A pump motor loses about 480 W as heat, and this fan blows air forward over its finned housing at about 2,760 rpm. Take z from the fan's seat on the shaft, away from the motor. The shaft tail is 14 mm round with two flats 12 apart that start at z 0, and its circlip groove begins at z 12.5. The motor's end cover stops at z −4. A cowl encloses the fan: its inside radius is 67 at z 0, its slotted end wall is at z 27.7, and the corner between them is rounded by about 15 mm. The air is damp. Make 20,000 a year.

Nine straight radial vanes on a disc move the air and leave an injection mould without slides. PP is light and doesn't rust.

The disc is 108 mm across and 2.5 thick, on the motor side. The vanes reach a radius of 61, past the disc's edge, and stand 20 mm high. Their outer corners are cut off at a slant to follow the rounded corner of the cowl. At the tip that leaves nearly 6 mm to its wall.

The hub is 12.5 long, so the circlip sits right behind it. Its bore copies the flats, which carry the torque. For the first 2.9 mm the bore has no draft and is 0.09 under the shaft's size, so it grips without rattling. Beyond that it widens gently, which lets the core pull out.

CAD program (build123d, mm):

```python
"""Fan. z points away from the motor."""

from build123d import *

LAND = 2.9  # the length without draft in the fan's press seat
TAIL_D = 14
TAIL_AF = 12
FAN_HUB = 12.5
CUT = Mode.SUBTRACT


def outline(*corners):
    """A polygon; a third number rounds that corner."""
    with BuildSketch() as sketch:
        Polygon(*[c[:2] for c in corners], align=None)
        for u, v, radius in (c for c in corners if len(c) == 3):
            fillet(sketch.vertices().sort_by_distance((u, v, 0))[0], radius)
    return sketch.sketch


def turned(*corners, at=Location(), mode=Mode.ADD):
    """Revolves a half section of (r, z) corners."""
    return add(at * Solid.revolve(Plane.XZ * outline(*corners).face(), 360, Axis.Z), mode=mode)


def prism(sketch, z0, z1, draft=0.0, at=Location(), mode=Mode.ADD):
    """Extrudes a sketch from z0 to z1, narrowing by the draft."""
    solid = Solid.extrude(sketch.face(), (0, 0, abs(z1 - z0)))
    if draft:
        solid = solid.draft(solid.faces().sort_by(Axis.Z)[1:-1], Plane.XY, draft)
    return add(at * Pos(0, 0, z0) * (solid if z1 > z0 else solid.mirror(Plane.XY)), mode=mode)


def rounded(length, width, radius=0.0, bow=0.0, inset=0.0):
    """A rectangle with round corners, whose sides may bow out."""
    with BuildSketch() as sketch:
        Rectangle(length + 4 * bow - 2 * inset, width + 4 * bow - 2 * inset)
        for k in range(4 if bow else 0):
            reach, chord = (width, length) if k % 2 else (length, width)
            r = chord ** 2 / (8 * bow) + bow / 2
            with Locations(Rot(0, 0, 90 * k + 180) * Pos(r - reach / 2 - bow, 0)):
                Circle(r - inset, mode=Mode.INTERSECT)
        if radius:
            fillet(sketch.vertices(), radius - inset)
    return sketch.sketch


def flatted(d, across_flats):
    with BuildSketch() as sketch:
        Circle(d / 2)
        Rectangle(across_flats, d, mode=Mode.INTERSECT)
    return sketch.sketch


with BuildPart() as fan:
    turned((0, 0), (54, 0), (54, 2.5), (10, 2.5, 1), (9.7, FAN_HUB), (0, FAN_HUB))
    with PolarLocations(40, 9):
        prism(rounded(42, 2), 0, 20, 0.6)
    turned((62, 8), (62, 21), (46, 21), mode=CUT)
    for start, end, draft in ((0, LAND, 0), (LAND, 20, -0.55)):
        prism(flatted(TAIL_D - 0.09, TAIL_AF - 0.09), start, end, draft, mode=CUT)

result = fan.part
```
